A removable camera cover is screwed under an aircraft's belly, and the joint must keep out rain and wet grass. Both mating faces are flat and measure 95 × 86 mm with 26 mm corner radii; the opening in the upper one is 78 × 66 mm with 18 mm radii. From the common centre, four 2.2 mm screws pass at ±17 mm fore and aft and ±38 mm across, each through a nylon spacer of 5 mm diameter that holds the faces 1 mm apart. The cover's flange is only 1.5 mm of plastic, so the seal must not push hard. It is opened now and then for service. We need 60 seals a year.

A thin plastic flange with only four screws would bow under a hard rubber seal, so I use soft closed-cell foam sheet, of EPDM. Open-cell foam would let water through at so light a squeeze. At 1.5 mm free thickness, the 1 mm spacers squeeze it by a third: enough to take up small unevenness, while the spacers and not the foam carry the screws' force.

The outline follows both faces, which makes the seal 8.5 mm wide at front and rear and 10 mm at the sides. Holes of 5.2 mm go round the spacers and leave 2.4 mm of foam on either side of each, so water has no open path past a screw.

It is cut by laser. Chloroprene foam must not take its place there, since it gives off hydrogen chloride when burnt. A cutting die would also do, but for 60 a year it isn't worth making.

CAD program (CadQuery, mm):

```python
"""Blister gasket."""

import cadquery as cq

RING_OUT = (95, 86, 26)
RING_IN = (78, 66, 18)
GASKET_FREE, GASKET_SPACER_D = 1.5, 5  # squeezed by a third, down to the spacers
RING_SCREWS = [(x, y) for x in (-17, 17) for y in (-38, 38)]


def ring_block(size, thickness):
    """A centred plate with round corners."""
    width, height, radius = size
    return cq.Workplane("XY").box(width, height, thickness).edges("|Z").fillet(radius)


thickness = GASKET_FREE

result = (
    ring_block(RING_OUT, thickness)
    .cut(ring_block(RING_IN, thickness))
    .faces(">Z")
    .workplane(origin=(0, 0, 0))
    .pushPoints(RING_SCREWS)
    .hole(GASKET_SPACER_D + 0.2)
)
```
